- Holds a cutting torch upright beside its tilt pivot.
- Datum: where the tilt axis (x) crosses the torch axis (z).
- Torch: 23.96 barrel from z 18 to 56, under a 34 head that rests at z 56. It clamps anywhere over 20 of upward slide, and lifts out upward.
- Tip nut: 23.6 over corners, z 7 to 17.5; a spanner must reach it. The flame is at z −21.
- Pivot block: 12 bore, 24 long, its near face at x −51.9. The holder must turn in it by 45° and not pull out.
- Between them sits a graduated ring, 26 across, 6 thick, 12 bore, pinned from below by a 2.5 dowel at x −48.9.
- Plate surface: 23 below the datum at the lowest.
- Loads: 20 N along z, 3 N m about x.
- 400 a year.

The clamp has to sit above the tilt axis to leave the tip nut free, so the shape is a sleeve with a cranked arm. That wastes metal if milled, so I cast it in brass, which stands the heat near the flame, and machine the fits.

The sleeve is 32 outside and bored 24, a 4 mm wall, from z 15 to 56. About 8 mm of the nut stays in reach below it. It is slit on the side away from the arm, and an M6 screw closes it at z 47. When the torch is raised by 20 its barrel ends at z 38, so the screw still grips it.

The arm ends in a turned 11.96 spigot. It stands 0.08 out of the pivot block, so a washer on an M5 screw in its end keeps it in without binding. A web joins arm and sleeve.

The model, in CadQuery:

```python
"""Torch holder."""

import math
import cadquery as cq

SLOPE = 30
DRAFT = 1.5
BAR_AT = (-42, 59)
TORCH_X = -2
TEE_W = 24
SPIGOT_D = 12
SCALE_T = 6
PRESS = 0.02
SLEEVE_D, SLEEVE_Z, CLAMP_AT, CLAMP_HALF, SLIT = 32, (15, 56), (22.5, 47), 8, 1.5
CLAMP_SEAT_Y, CLAMP_SEAT_D = -CLAMP_HALF - 0.5, 12  # a milled pad under the wing screw's head
TORCH_D = 24

LIFT_X = BAR_AT[0] * math.cos(math.radians(SLOPE)) - BAR_AT[1] * math.sin(math.radians(SLOPE))
TEE_FACE = TORCH_X - LIFT_X - TEE_W / 2  # from the torch's axis
SPIGOT_END, ARM_END = TEE_FACE + TEE_W + 0.08, TEE_FACE - SCALE_T


def outline(points):
    """A closed outline through points (x, z)."""
    return cq.Sketch().polygon([*points, points[0]])


def rounded_box(x0, y0, x1, y1):
    return [(x0, y0), (x1, y0), (x1, y1), (x0, y1)]


def turned(points):
    """A half section (r, z) turned about Z."""
    return cq.Workplane("XZ").polyline(points).close().revolve(360, (0, 0, 0), (0, 1, 0))


def blind_hole(d, depth, pilot_d, pilot_depth):
    """A tapped or reamed hole up along Z, with the drill that goes first."""
    point = pilot_d / 2 / math.tan(math.radians(59))
    return turned([(0, 0), (d / 2, 0), (d / 2, depth), (pilot_d / 2, depth), (pilot_d / 2, pilot_depth), (0, pilot_depth + point)])


def slab(sketch, half, edge=0):
    """A cast form: a side outline, drafted from the parting at y = 0 to both sides, with rounded edges."""
    form = cq.Workplane("XZ").placeSketch(sketch).extrude(half, taper=DRAFT)
    if edge:
        form = form.faces("<Y").edges().fillet(edge)
    return form.mirror("XZ", union=True)


# sleeve
sleeve = (
    cq.Workplane("XY")
    .circle(SLEEVE_D / 2)
    .extrude(SLEEVE_Z[1])
    .intersect(slab(outline(rounded_box(-20, SLEEVE_Z[0], 20, SLEEVE_Z[1] + 2)), 20))
)

# arm and its web
elbow = cq.Workplane("XY", origin=(-21, 0, 0)).sphere(9.7)
arm = cq.Workplane("YZ", origin=(-ARM_END, 0, 0)).circle(9.4).extrude(ARM_END - 21)
web = slab(
    outline([(-34, 0), (-14, -2), (-9, 8), (-9, 34), (-14.5, 34), (-21, 13), (-34, 7.5)])
    .vertices(cq.selectors.NearestToPointSelector((-21, 13, 0)))
    .fillet(12),
    7.5,
    3,
)

# clamp lugs, with a drafted round boss
lugs = slab(
    outline(rounded_box(10, CLAMP_AT[1] - 8, CLAMP_AT[0] + 7.5, CLAMP_AT[1] + 7.5)).vertices().fillet(5),
    CLAMP_HALF,
    1.5,
)
boss = (
    cq.Workplane("XZ", origin=(CLAMP_AT[0], 2 - CLAMP_HALF, CLAMP_AT[1]))
    .circle(CLAMP_SEAT_D / 2 + 4.5 * math.tan(math.radians(2)))
    .extrude(2 - CLAMP_HALF - CLAMP_SEAT_Y, taper=2)
)

spigot = (
    cq.Workplane("YZ", origin=(-SPIGOT_END, 0, 0))
    .circle((SPIGOT_D - 0.04) / 2)
    .extrude(SPIGOT_END - ARM_END + 1)
    .faces("<X")
    .edges()
    .chamfer(0.4)
)

holder = sleeve.union(elbow).union(arm).union(web).union(lugs).union(boss).union(spigot)

# slit
holder = holder.cut(cq.Workplane("XY").box(40, SLIT, 140, centered=(False, True, True)))

# spigot: M5
holder = holder.cut(
    blind_hole(5, 10, 4.2, 11.76).rotate((0, 0, 0), (0, 1, 0), 90).translate((-SPIGOT_END, 0, 0))
)

# sleeve: bore for the torch
top, r = SLEEVE_Z[1], TORCH_D / 2
holder = holder.cut(turned([(0, -14), (r, -14), (r, top - 0.4), (r + 0.4, top), (0, top)]))

# pin
holder = holder.cut(
    blind_hole(2.5 - PRESS, 5.5, 2.3, 6.1).translate((SCALE_T / 2 - TEE_FACE, 0, -SPIGOT_D / 2))
)

# clamp: M6, with clearance up to the slit
clamp = cq.Workplane("XZ", origin=(CLAMP_AT[0], CLAMP_SEAT_Y, CLAMP_AT[1]))
holder = holder.cut(clamp.circle(6 / 2).extrude(-19.5))
holder = holder.cut(clamp.circle(6.6 / 2).extrude(CLAMP_SEAT_Y + 0.7))

result = holder
```
